Design the upper seat for a wheel suspension spring. It also has to stop the suspension at the top of its travel.

- It slides on an upright M8 bolt, under an M8 locknut (13 mm across flats) that sets the preload.
- The spring is 20 mm outside and 16.4 mm inside, 45 mm long as fitted, with a rate of 2.9 N/mm.
- The spring stands on a steel plate that swings about a level axis, 208 mm from the bolt and 20.5 mm below the plate's top. The plate must stop when it has risen 3°.
- Round the bolt the plate has a slot, 16 mm long toward the axis and 9.5 mm wide.
- The stop takes up to 210 N, often as a knock, and should not clatter on the steel.
- Dusty, sometimes damp; no lubrication.
- 400 a year are needed.

One turned piece can seat the spring, guide it and stop the plate. Acetal suits it: it slides on the bolt without grease, ignores damp and is quieter against steel than metal would be. It turns from bar without a tool.

The flange is 22 mm across and 4 mm thick, so it covers the 20 mm spring and spreads the nut's load. Below it a 15 mm nose runs down inside the coil with 0.7 mm of clearance all round. The 8.3 mm bore slides on the M8 bolt.

The nose's length sets the stop. At 3° the plate rises 208 × sin 3° = 10.9 mm at the bolt, and about 11.3 mm under the nose's far edge. A nose of 33.65 mm leaves 11.35 mm below it at rest, so the plate stops just past 3°. That holds with the spring set to 45 mm: the locknut moves the stop too, by about 0.27° for each millimetre.

The nose doesn't land flat: the plate is tilted 3° by then, and the cap can tip only about 0.5° on the bolt. It lands on the edge farthest from the axis, just beyond the slot's end. Acetal yields at about 65 MPa, so at 210 N that edge flattens until about 3.2 mm² bears. This takes a dent some 0.04 mm deep, which shifts the stop by only 0.01°, though repeated knocks will bruise the edge further.

CAD program (OpenSCAD, mm):

```openscad
// Spring cap. Seats and guides the spring; its nose is the bump stop.

$fn = 96;

CAP_D = 22;
CAP_T = 4;
CAP_NOSE_D = 15;
CAP_NOSE_L = 33.65;
CAP_BORE = 8.3;

// A piece turned about z from its half section (radius, z).
module turned(points) {
    rotate_extrude()
        polygon(points);
}

turned([
    [CAP_BORE / 2, -CAP_NOSE_L],
    [CAP_NOSE_D / 2, -CAP_NOSE_L],
    [CAP_NOSE_D / 2, 0],
    [CAP_D / 2, 0],
    [CAP_D / 2, CAP_T],
    [CAP_BORE / 2, CAP_T]
]);
```
